- Floor and two end walls of a battery box on a towed cart. Separate plates close the other two sides, each with three vents of 40 × 4 mm in its top edge, and a lid goes over the top.
- Datum: the floor's underside, at the box's middle; "across" is across the cart.
- Cart: two steel bars, 30 mm wide, 62 mm before and behind the middle, with M8 threads 110 mm to each side.
- Contents: two sealed lead batteries, 181 × 77 × 167 mm and 6 kg each, side by side across the cart, on 5 mm of tray and pad. Leads cross 30 mm above them. Two M6 hold-down rods stand 88 mm to each side.
- Also: a contactor, three fuses and a relay on M4 feet; a 22 mm isolator and a 20 mm charging socket, reached from one end; a latch on each end.
- Room: 484 mm between the plates at the rear axle's ends.
- Rain; battery gas must escape.
- 150 a year.

Twelve kilograms of batteries rest on the floor and jolt over turf, so the floor and both end walls are one folded piece with no weld in the bends. I use 2 mm 5052: it folds without cracking and doesn't rust where rain collects.

The box is 380 mm across and 220 mm long. The batteries take the middle, which leaves room at each end for switchgear. The walls are 217 mm high: batteries and tray end at 174 mm, and the leads pass at 204 mm.

Four 9 mm holes stand over the cart's bars, so the weight goes straight down. The rods and latches get clinch nuts, since 2 mm sheet is too thin for a thread.

Four slots of 40 × 5 mm near the floor's corners drain the box and let air in, about 780 mm² in all. They lie clear of the bars and the batteries. The clinch nuts' holes are drilled after folding.

CAD program (CadQuery, mm):

```python
"""Box body. Floor and end walls; the floor's underside lies on z = 0."""

import cadquery as cq

CLEAR = {3: 3.4, 4: 4.5, 5: 5.5, 6: 6.6, 8: 9, 10: 11}
CLINCH = {3: (4.2, 6.3, 1.5), 4: (5.4, 7.9, 2), 6: (8.7, 11, 4)}  # clinch nuts: hole, body, height
CLINCH_HOLE = CLINCH[6][0]
PANEL_PLAY = 0.4
CHASSIS_H = 50
CHASSIS_Z = 68
CHASSIS_TOP = CHASSIS_Z + CHASSIS_H / 2
PLATE_T = 8
BEARER_DX = 62
BOX_BOLT_Y = 110
SHEET_T, SHEET_R = 2, 2
BOX_L = 220
BOX_W = 380
BOX_H = 217
BOX_Z = CHASSIS_TOP + PLATE_T
DRAIN, DRAINS = (40, 5), [(i * 98, j * 150) for i in (-1, 1) for j in (-1, 1)]
LATCH_SCREW_Z = 227
LATCH_SCREW_X = 6
ROD_Y = 88
CONTACTOR_AT = (0, -143)
FUSE_AT = (30, 145)
UNIT_SCREW_X = 40
CONTROL_FUSE_AT, CHARGE_FUSE_AT, GUARD_AT = (-40, -175), (40, 174), (40, -175)
SMALL_SCREW_X = 24
ISOLATOR_AT, CHARGER_AT, ISOLATOR_D, CHARGER_D = (-65, 215), (65, 270), 22, 20  # in the far end

BOX_BOLTS = [(i * BEARER_DX, j * BOX_BOLT_Y) for i in (-1, 1) for j in (-1, 1)]
UNIT_SCREWS = [(x + side * span, y) for span, spots in ((UNIT_SCREW_X, (CONTACTOR_AT, FUSE_AT)), (SMALL_SCREW_X, (CONTROL_FUSE_AT, CHARGE_FUSE_AT, GUARD_AT)))
               for x, y in spots for side in (-1, 1)]
LATCH_HOLES = [(x, LATCH_SCREW_Z) for x in (-LATCH_SCREW_X, LATCH_SCREW_X)]

inside = (
    cq.Workplane("XY", origin=(0, 0, SHEET_T))
    .box(BOX_L, BOX_W - 2 * SHEET_T, BOX_H - SHEET_T, centered=(True, True, False))
    .edges("|X and <Z").fillet(SHEET_R)
)
box = (
    cq.Workplane("XY")
    .box(BOX_L, BOX_W, BOX_H, centered=(True, True, False))
    .edges("|X and <Z").fillet(SHEET_R + SHEET_T)
    .cut(inside)
)

# holes in the floor
for diameter, spots in ((CLEAR[8], BOX_BOLTS), (CLEAR[4], UNIT_SCREWS), (CLINCH_HOLE, [(0, -ROD_Y), (0, ROD_Y)])):
    box = box.cut(cq.Workplane("XY").pushPoints(spots).circle(diameter / 2).extrude(SHEET_T))
box = box.cut(cq.Workplane("XY").pushPoints(DRAINS).slot2D(*DRAIN, 90).extrude(SHEET_T))

# holes in the ends: the latch screws in both, the rest in the far one
for diameter, spots, depth in ((CLINCH[4][0], LATCH_HOLES, BOX_W),
                               (ISOLATOR_D + PANEL_PLAY, [ISOLATOR_AT], SHEET_T),
                               (CHARGER_D + PANEL_PLAY, [CHARGER_AT], SHEET_T)):
    box = box.cut(
        cq.Workplane("XZ", origin=(0, BOX_W / 2, -BOX_Z))
        .pushPoints(spots).circle(diameter / 2).extrude(depth)
    )

result = box
```
